Joins a welding torch's two side plates to the shock sensor on a robot's flange. Datum: centre of the sensor's front face; x forward, y left, z up, in mm.

- Sensor: face 36 across; four M5 threads on a 22 circle at 45 degrees; two 4 mm pins at y ±14.5, the right one round and the left one a diamond pin. Behind x = -6 its body is 58 across.
- Side plates: inner faces at y ±20. Each has M5 screws at (x, z) = (-1, 59), (47, 58) and (41, 29), and 4 mm pin holes at (11, 63) and (47, 43). Only the left plate has pins in them: a round one in the first, a diamond pin in the second.
- An M6 x 10 cap screw sits in the front, its head bearing at (54, 0, 28).
- Torch: 1.75 kg, centred some 90 ahead and 155 up, moved at about 2.5 g.
- The sensor's screws must be reached from the front.
- The torch must return to its place after a change.
- Spatter falls on it.
- 400 a year.

The torch weighs little, but its wire tip is far away, so what counts is a stiff block with true faces. I mill it from 6061. It is 40 mm wide, which sets the plates' spacing directly.

Seen from the side it is stepped. The lower part is 32 mm deep and takes the sensor's screws in counterbores, with 22 mm under their heads. The front steps out only above z = 16, so a key reaches all four straight on. The upper part spreads to about 75 mm to carry the plate screws, and its rear tip lies 18 mm above the sensor's body.

The torch's 43 N at 180 mm stresses the 32 x 40 section to about 2 MPa where the screw holes cross it. Reamed 4 mm holes for pins at the sensor and at the plates bring the torch back to its place. The front also has an M6 thread with a spot face.

The part in build123d (millimetres):

```python
"""Torch bracket. The origin is on the sensor's axis, 182 behind its front face: x here is the brief's x + 182; y and z are the same."""

import math
from typing import NamedTuple
from build123d import *

DRAFT = 1.5  # degrees, where no other draft is given
LEAD = 0.6  # lead-in chamfer of pilots and seats
BREAK = 0.4  # chamfer of broken edges; not drawn on this block
PITCH = {3: 0.5, 4: 0.7, 5: 0.8, 6: 1.0, 8: 1.25, 10: 1.5, 12: 1.75, 16: 2.0, 25: 1.5}
CLEAR = {3: 3.4, 4: 4.5, 5: 5.5, 6: 6.6, 8: 9, 10: 11, 12: 13.5, 16: 18}
CAP_HEAD = {3: (5.5, 2.5), 4: (7, 3), 5: (8.5, 4), 6: (10, 5), 8: (13, 6), 10: (16, 8), 12: (18, 10), 16: (24, 14)}  # ISO 4762: across, key
SUB = Mode.SUBTRACT


def top(z, x=0, y=0):
    return Plane((x, y, z), (1, 0, 0), (0, 0, 1))


def right(y, x=0, z=0):
    """A face that looks toward -Y; its own axes are X and Z."""
    return Plane((x, y, z), (1, 0, 0), (0, -1, 0))


def left(y, x=0, z=0):
    """A face that looks toward +Y; its own axes are X and -Z."""
    return Plane((x, y, z), (1, 0, 0), (0, 1, 0))


def front(x, y=0, z=0):
    """A face that looks toward +X; its own axes are Y and Z."""
    return Plane((x, y, z), (0, 1, 0), (1, 0, 0))


def polar(radius, angle, x=0, y=0):
    return x + radius * math.cos(math.radians(angle)), y + radius * math.sin(math.radians(angle))


def circle_of(pcd, count, start=0):
    return [polar(pcd / 2, start + 360 * k / count) for k in range(count)]


def grid(xs, ys):
    return [(x, y) for x in xs for y in ys]


def flipped(points):
    """The same points as the opposite face counts them."""
    return [(p[0], -p[1], *p[2:]) for p in points]


def corners(points):
    """A polygon's corners (x, y[, radius]) as the circles that round them, anticlockwise; a hollow corner has a negative radius."""
    if sum(a[0] * b[1] - b[0] * a[1] for a, b in zip(points, points[1:] + points[:1])) < 0:
        points = points[::-1]
    circles = []
    for before, here, after in zip(points[-1:] + points[:-1], points, points[1:] + points[:1]):
        radius = here[2] if len(here) > 2 else 0
        u, v = ((Vector(p[:2]) - Vector(here[:2])).normalized() for p in (before, after))
        centre = Vector(here[:2]) + (u + v) * (radius / abs(u.cross(v).Z)) if radius else Vector(here[:2])
        circles.append((centre.X, centre.Y, math.copysign(radius, v.cross(u).Z)))
    return circles


def grown(circles, by):
    return [(x, y, r + by) for x, y, r in circles]


def tangents(circles):
    """The straight runs of a band laid anticlockwise round the circles: start, end and outward direction of each."""
    runs = []
    for (x0, y0, r0), (x1, y1, r1) in zip(circles, circles[1:] + circles[:1]):
        out = math.degrees(math.atan2(y1 - y0, x1 - x0) - math.acos(max(-1, min(1, round((r0 - r1) / math.hypot(x1 - x0, y1 - y0), 12)))))
        runs.append((polar(r0, out, x0, y0), polar(r1, out, x1, y1), out))
    return runs


def outline(circles):
    """The face inside that band: arcs and their tangents."""
    if len(circles) == 1:
        return Face(Wire.make_circle(circles[0][2], top(0, *circles[0][:2])))
    runs, edges = tangents(circles), []
    for (x, y, r), (_, arrive, way_in), (leave, end, way_out) in zip(circles, runs[-1:] + runs[:-1], runs):
        if abs(r) > 1e-6:
            turn = (way_out - way_in) % 360 if r > 0 else -((way_in - way_out) % 360)
            edges.append(Edge.make_three_point_arc(arrive, polar(r, way_in + turn / 2, x, y), leave))
        if math.dist(leave, end) > 1e-4:
            edges.append(Edge.make_line(leave, end))
    return Face(Wire(edges))


def prism(face, circles, start, end):
    """An outline extruded between two heights over a face."""
    return Solid.extrude(face.offset(start) * outline(circles), face.z_dir * (end - start))


def leaned(circles, rise, draft=DRAFT):
    """What draft leaves of an outline at a height over its foot."""
    return grown(circles, -abs(rise) * math.tan(math.radians(draft)))


def drafted(face, circles, start, end, edge=0, draft=DRAFT):
    """An outline drawn from one height to another with draft, and the far edge rounded."""
    with BuildPart() as part:
        loft([face.offset(start) * outline(circles), face.offset(end) * outline(leaned(circles, end - start, draft))], ruled=True)
        if edge:
            fillet(part.faces().sort_by(Axis(face.origin, face.z_dir))[-1 if end > start else 0].edges(), edge)
    return part.part


def turned(profile, face=Plane.XY):
    """A profile of (radius, height[, corner radius]) revolved about the face's normal."""
    section = Plane(face.origin, face.x_dir, -face.y_dir) * outline(corners(list(profile)))
    return Solid.revolve(section, 360, Axis(face.origin, face.z_dir))


class Holes(NamedTuple):
    """Like holes that enter a face. A tapped hole has its thread's diameter and length; sink is a counterbore's diameter, and its height over the face;
    the mouth of a hole that stays open is broken by a countersink."""
    name: str
    face: Plane
    at: list
    d: float
    depth: float
    kind: str = "drill"
    through: bool = False
    sink: tuple = ()
    point: float = 140
    broken: bool = False

    @property
    def core(self):
        """The drill's diameter."""
        return round(self.d - PITCH[self.d] + 0.01, 1) if self.kind == "tap" else self.d

    @property
    def drilled(self):
        """The depth of the drill's full diameter."""
        return self.depth + (0 if self.through else 2.5 * PITCH[self.d] if self.kind == "tap" else 1 if self.kind == "ream" else 0)

    def solids(self):
        point = 0 if self.through else self.core / 2 / math.tan(math.radians(self.point / 2))
        profile = [(0, 0.5), (self.d / 2, 0.5), (self.d / 2, -self.depth - 0.5 * self.through)]
        if self.sink:
            profile[:2] = [(0, self.sink[1]), (self.sink[0] / 2, self.sink[1]), (self.sink[0] / 2, 0), (self.d / 2, 0)]
        if self.broken:
            profile[1:2] = [(self.d / 2 + BREAK + 0.5, 0.5), (self.d / 2, -BREAK)]
        if self.kind == "tap" and not self.through:
            profile += [(self.core / 2, -self.depth), (self.core / 2, -self.drilled)]
        if self.kind == "ream":
            profile[-1] = (self.d / 2, -self.drilled)
        hole = turned(profile + [(0, profile[-1][1] - point)])
        return [hole.moved(place) for place in self.places()]

    def places(self, above=0):
        return [Location(self.face) * Pos(x, y, above) for x, y in self.at]

    def threads(self):
        return [{"male": False, "d": self.d, "pitch": PITCH[self.d], "from": tuple(p.position), "to": tuple((p * Pos(0, 0, -self.depth)).position)} for p in self.places()]


def tapped(name, face, at, d, depth, through=False, broken=False):
    return Holes(name, face, at, d, depth, "tap", through, broken=broken)


def cleared(name, face, at, screw, depth, sink=0):
    """Through holes for screws whose heads bear on the face; sink: the height of their counterbores."""
    return Holes(name, face, at, CLEAR[screw], depth, "drill", True, (CAP_HEAD[screw][0] + (1 if screw < 8 else 2), sink) if sink else ())


def reamed(name, face, at, d, depth, through=False):
    return Holes(name, face, at, d, depth, "ream", through)


class Seat(NamedTuple):
    """A round seat, bore or spot face, cut from its floor up to a height. A fit has a lead-in at that height."""
    name: str
    face: Plane
    d: float
    height: float
    fit: bool = False

    def solids(self):
        r, h = self.d / 2, self.height
        mouth = [(r, h - LEAD), (r + LEAD, h), (0, h)] if self.fit else [(r, h), (0, h)]
        return [turned([(0, 0), (r, 0), *mouth], self.face)]


class Chamfer(NamedTuple):
    """Breaks the edge that an outline makes on a face: round a boss, or at the mouth of a hollow."""
    name: str
    face: Plane
    circles: list
    mouth: bool = False

    def solids(self):
        if self.mouth:
            return [drafted(self.face, grown(self.circles, BREAK + 0.1), 0.1, -BREAK - 0.1, draft=45)]
        return [prism(self.face, grown(self.circles, 2), -BREAK - 1, 0.1).cut(drafted(self.face, grown(self.circles, 1), -BREAK - 1, 0.1, draft=45))]


def machine(cuts):
    """Takes the cuts out of the part that is being built."""
    stage = lambda cut: 2 if isinstance(cut, Holes) else isinstance(cut, Chamfer) or isinstance(cut, Seat) and cut.fit
    for k in range(3):  # faces, fits and chamfers, holes
        if tools := [solid for cut in cuts if stage(cut) == k for solid in cut.solids()]:
            add(tools, mode=SUB)


TOOL_PIN = (4, 10)


class Block(NamedTuple):
    face: Plane
    circles: list
    thickness: float
    cuts: list


SENSOR_OUTPUT_DOWELS = grid((-14.5, 14.5), [0])
SENSOR_FRONT = 182
HOLDER_HALF = 20
SENSOR_OUTPUT_BOLTS, BRACKET_SIDE_SCREWS, BRACKET_SIDE_DOWELS = circle_of(22, 4, 45), [(181, 59), (229, 58), (223, 29)], [(193, 63), (229, 43)]
TORCH_BRACKET = Block(right(-HOLDER_HALF), corners([(SENSOR_FRONT, -22, 3), (214, -22, 8), (214, 16, 6), (236, 16, 4), (243, 72, 4), (168, 72, 4), (168, 47, 4), (SENSOR_FRONT, 36, 8)]), 2 * HOLDER_HALF, [
    TORCH_BRACKET_HOLES := cleared("sensor screws", front(204), SENSOR_OUTPUT_BOLTS, 5, 204 - SENSOR_FRONT, 10.5),
    tapped("plate screws", right(-HOLDER_HALF), BRACKET_SIDE_SCREWS, 5, 13), tapped("plate screws", left(HOLDER_HALF), flipped(BRACKET_SIDE_SCREWS), 5, 13),
    reamed("sensor dowels", front(214), SENSOR_OUTPUT_DOWELS, TOOL_PIN[0], 215 - SENSOR_FRONT, True),
    reamed("plate dowels", right(-HOLDER_HALF), BRACKET_SIDE_DOWELS, TOOL_PIN[0], 2 * HOLDER_HALF, True),
    END_SCREW_HOLE := Holes("end screw", front(236, 0, 28), [(0, 0)], 6, 12, "tap", sink=(12, 3))])
block = TORCH_BRACKET

with BuildPart() as part:
    with BuildSketch(block.face):
        add(outline(block.circles))
    extrude(amount=-block.thickness)
    machine(block.cuts)

result = part.part
```
